This plate sits on a lower carriage of an XY gantry and carries one end of the bridge stage, square to the carriage's travel. 100 a year.

Origin at the carriage's centre, x along its travel, y along the bridge (mm):
- Carriage below: 65 × 64, M6 threads at (±12.5, ±25). Its side at y −32 is the reference.
- Bridge stage above: from y 71.5 on, 64 wide, reference side at x −32. Its M6 screws come down at x ±12.5, y 112.5 and 162.5. Its motor reaches back to y −26, 1.3 above the plate.
- Chain arm below: M6 threads at (±12.5, 177.2).
- Bracket above: foot 65 × 58, centred at y −71, M3 screws at x ±8.

The load is 300 N down, 30 N m bending the bridge downward, and 120 N along x. Fitters have no measuring gear, so squareness must come from the part.

Squareness comes from four holes for pressed 4 mm dowels, reamed in one set-up. Two at (±29, −34) hold pins against the carriage's side; two at x −34, y 96 and 180, hold pins against the stage's side. The plate is widened there to x −38.5, which leaves 2.5 mm of metal beside the dowels, and 1.5 mm at the clipped corner.

It is milled from 6061-T6 plate, 9.5 mm thick. It is 65 mm wide, and 71 mm along the stage's dowels, so the blank must be at least 71 mm wide. Between carriage and stage it bends alone: 30,000 / (65 × 9.5² / 6) = 31 MPa, far below the alloy's yield of about 275 MPa.

The stage and its motor cover the screws to the carriage and to the arm. Their recesses are 6 mm deep, so a 4 mm head stays 2 mm below the face. The stage's own screws enter threads from above.

The plate runs from y −100, the end of the bracket's foot, to y 186, just past the last dowel.

CAD program (CadQuery, mm):

```python
"""Large crossmember."""

import cadquery as cq

GRID = 25
CLEAR = {2: 2.2, 2.5: 2.9, 3: 3.4, 6: 6.6}
COUNTERBORE = {3: 6, 6: 11}
LEAD_IN = 0.4
CLIP, CLIP_R = 5.5, 2  # the clipped corners of all plates
PLATE_T = 9.5


def four(a, b, at=(0, 0)):
    """The corners of a rectangle a by b."""
    return [(at[0] + i * a / 2, at[1] + j * b / 2) for i, j in ((-1, -1), (1, -1), (1, 1), (-1, 1))]


STAGE_W = 64
SLOT_PITCH = 2 * GRID
TOP_TAPS = four(GRID, 2 * GRID)
Y_HOME = 112.5
CROSS_W, LEDGE_X, LEDGE_R, CROSS_SINK = 65, -38.5, 9, 6
LARGE_FROM, LARGE_LEDGE, LARGE_TO = -100, 73.5, 186
CROSS_SCREWS = TOP_TAPS
LARGE_TAPS = four(GRID, SLOT_PITCH, (0, Y_HOME + GRID))
DOWEL_D = 4
DOWEL_SEAT = 3.98
DOWEL_OFF = -(STAGE_W + DOWEL_D) / 2
LARGE_DOWELS = [(DOWEL_OFF, 96), (DOWEL_OFF, 180)]
CARRIAGE_DOWELS = [(-29, DOWEL_OFF), (29, DOWEL_OFF)]
ARM_AT = 177.2
ARM_TAPS = [(-GRID / 2, 0), (GRID / 2, 0)]
ARM_SCREWS = [(x, ARM_AT) for x, _ in ARM_TAPS]
BRACKET_Y = -71
BRACKET_SCREWS = [(-8, 0), (8, 0)]


def crossmember_outline(start, ledge, end):
    """From start to end along y, with the ledge for the dowels from ledge on."""
    side, run = CROSS_W / 2, (-LEDGE_X - CROSS_W / 2) / 2
    return [
        (-side, start + CLIP),
        (CLIP - side, start),
        (side - CLIP, start),
        (side, start + CLIP),
        (side, end - CLIP),
        (side - CLIP, end),
        (LEDGE_X + CLIP, end),
        (LEDGE_X, end - CLIP),
        (LEDGE_X, ledge + run),
        (-side, ledge - run),
    ]


def at_ledge(edge):
    return abs(edge.Center().y - LARGE_LEDGE) < CLIP


plate = (
    cq.Workplane("XY")
    .polyline(crossmember_outline(LARGE_FROM, LARGE_LEDGE, LARGE_TO))
    .close()
    .extrude(PLATE_T)
)
plate = plate.edges("|Z").filter(lambda e: not at_ledge(e)).fillet(CLIP_R)
plate = plate.edges("|Z").filter(at_ledge).fillet(LEDGE_R)

result = (
    plate.faces(">Z")
    .workplane(origin=(0, 0, 0))
    .pushPoints(CROSS_SCREWS + ARM_SCREWS)
    .cboreHole(CLEAR[6], COUNTERBORE[6], CROSS_SINK)
    .pushPoints(LARGE_TAPS)
    .hole(6)
    .pushPoints(LARGE_DOWELS + CARRIAGE_DOWELS)
    .hole(DOWEL_SEAT)
    # lead-ins at both ends of the dowel holes, the smallest so far
    .edges(cq.selectors.RadiusNthSelector(0))
    .chamfer(LEAD_IN)
    .pushPoints([(x, BRACKET_Y) for x, _ in BRACKET_SCREWS])
    .hole(3)
)
```
